If a child holds a toy robot's limbs or wheel, its gear train must slip before the motor stalls. This gear is the input side of that slipping joint, and turns at 180 rpm.

Positions are along its axis, from the gearbox seam. A pinion with 10 teeth, module 0.5 and shift +0.3 drives it at 3:1. That pinion spans -8.4 to -5.6, at a centre distance of 10.1 mm.

The third gear, the joint's output side, has a sleeve about 5.0 mm across, on which this gear turns and slides. The sleeve's shoulder is at -5.5 and carries eight pointed teeth, 0.47 mm high, between radii 2.75 and 3.75 mm.

From the other side a spring, 7.1 mm outside and 5.2 mm long when fitted, pushes with 14 N from a seat at -13.0. Slip is wanted near 0.03 N m, half of the motor's stall there. One per robot, 200,000 a year.

The 3:1 step asks for 30 teeth of module 0.5, shifted by -0.3 to suit the pinion. The rim is 1.8 mm wide, from -7.8, where the spring ends, to -6.0.

Eight pointed teeth on the front face match the third gear's. With a ramp of 21 degrees and friction of 0.2 they slip at 14 x 3.25 x tan 33° = 30 N mm. The gear needs no part that flexes; the whole body slides back by the tooth height instead. It then reaches about -8.3, still inside the pinion's width, so the spur teeth stay fully meshed while it clicks.

The 5.25 mm bore leaves about 0.2 mm on the sleeve, so it can turn and slide freely. The back is flat for the spring.

Moulded acetal suits the rubbing teeth. Both sets lie in one half of the mould, which keeps them true to each other, and the gate is on the back, outside the spring.

The model, in build123d:

```python
"""Clutch gear. It turns and slides on the third gear's sleeve, and drives it through the clutch's teeth."""

import math
from build123d import *

CUT = Mode.SUBTRACT
STAGES = [(0.5, 8, 32), (0.5, 10, 32), (0.5, 10, 30), (0.6, 10, 30)]  # module, pinion, wheel; from the motor down
SHIFT = 0.3
BACKLASH = 0.04
WHEEL_FACES = [(11.2, 13), (9, 10.8), (-7.8, -6), (5.6, 7.9)]  # from z, to z
GEAR_RATCHET = (8, 2.75, 3.75, 0.5)
SLEEVE_D = 4.85


def polar(centre, radius, angle):
    return centre[0] + radius * math.cos(math.radians(angle)), centre[1] + radius * math.sin(math.radians(angle))


def slope(angle):
    return math.tan(math.radians(angle))


def outline(corners, plane=Plane.XY, grow=0.0):
    """A closed sketch through corners (u, v); a third number rounds a corner. grow moves every side outward."""
    if sum(a[0] * b[1] - b[0] * a[1] for a, b in zip(corners, [*corners[1:], corners[0]])) < 0:
        corners = corners[::-1]
    spots, arcs = [Vector(*corner[:2]) for corner in corners], []
    for k, corner in enumerate(corners):
        back, on = (spots[k - 1] - spots[k]).normalized(), (spots[(k + 1) % len(spots)] - spots[k]).normalized()
        half, convex = math.radians(back.get_angle(on)) / 2, math.copysign(1, on.cross(back).Z)
        inward = (back + on).normalized()
        spot = spots[k] - inward * (convex * grow / math.sin(half))
        if len(corner) == 2:
            arcs.append([spot])
        else:
            radius = max(corner[2] + convex * grow, 0.2)
            reach = radius / math.tan(half)
            arcs.append([spot + back * reach, spot + inward * (radius / math.sin(half) - radius), spot + on * reach])
    edges = []
    for arc, following in zip(arcs, [*arcs[1:], arcs[0]]):
        if len(arc) == 3:
            edges.append(Edge.make_three_point_arc(*arc))
        edges.append(Edge.make_line(arc[-1], following[0]))
    return plane * Face(Wire(edges))


def involute(module, teeth, shift, z):
    """A spur gear's sketch at height z: 20 degree teeth, the first on +x."""
    pressure, pitch = math.radians(20), module * teeth / 2
    base, root = pitch * math.cos(pressure), pitch - module * (1.25 - shift)
    tip = pitch + module * (1 + min(shift + 0.1, 0.15))
    start = max(base, root)

    def half(radius):
        roll = math.acos(min(base / radius, 1))
        thick = (math.pi / 2 + 2 * shift * math.tan(pressure) - BACKLASH / module) / teeth
        return math.degrees(thick + math.tan(pressure) - pressure - math.tan(roll) + roll)

    edges = []
    for k in range(teeth):
        def spot(radius, way, tooth=k):
            return polar((0, 0), radius, 360 * tooth / teeth + way * half(radius))
        flank = (start, (start + tip) / 2, tip)
        rise, fall = [spot(r, -1) for r in flank], [spot(r, 1) for r in flank[::-1]]
        gap = [spot(root, 1), spot(root, -1, k + 1)] if base > root + 0.05 else []
        path = [fall[-1], *gap, spot(start, -1, k + 1)]
        edges += [Edge.make_three_point_arc(*rise), Edge.make_line(rise[-1], fall[0]), Edge.make_three_point_arc(*fall)]
        edges += [Edge.make_line(a, b) for a, b in zip(path, path[1:])]
    return Plane.XY.offset(z) * Face(Wire(edges))


def peg(d, start, end, draft=0.0, mode=Mode.ADD):
    """A round from start to end. It is d across at its end and grows by draft toward its start."""
    way = Vector(end) - Vector(start)
    plane = Plane(start, z_dir=way)
    if draft:
        add(Solid.make_cone(d / 2 + way.length * slope(draft), d / 2, way.length, plane), mode=mode)
    else:
        extrude(Face(Wire.make_circle(d / 2, plane)), way.length, mode=mode)


def hole(d, mouth, floor, draft=0.0):
    peg(d, mouth, floor, draft, CUT)


def teeth(module, count, shift, zs):
    extrude(involute(module, count, shift, zs[0]), zs[1] - zs[0])


def face_teeth(count, inner, outer, root, tip, root_widths, tip_widths, angle=0.0):
    """Teeth standing on a flat face; each width is given at the inner and at the outer radius."""
    def section(widths, z):
        return outline([(inner, -widths[0] / 2), (outer, -widths[1] / 2), (outer, widths[1] / 2), (inner, widths[0] / 2)], Plane.XY.offset(z))
    tooth = Solid.make_loft([section(root_widths, root).outer_wire(), section(tip_widths, tip).outer_wire()], ruled=True)
    with PolarLocations(0, count, angle):
        add(tooth)


def ratchet(sizes, face, way, angle=0.0):
    """A clutch's pointed teeth, standing up (1) or down (-1) from z = face."""
    count, inner, outer, height = sizes
    land = 0.15
    face_teeth(count, inner, outer, face, face + way * (height - 0.03), [2 * radius * slope(180 / count) - land for radius in (inner, outer)], (land, land), angle)


module, _, count = STAGES[2]
with BuildPart() as gear:
    teeth(module, count, -SHIFT, WHEEL_FACES[2])
    ratchet(GEAR_RATCHET, WHEEL_FACES[2][1], 1)
    hole(SLEEVE_D + 0.4, (0, 0, WHEEL_FACES[2][0]), (0, 0, 0))

result = gear.part
```
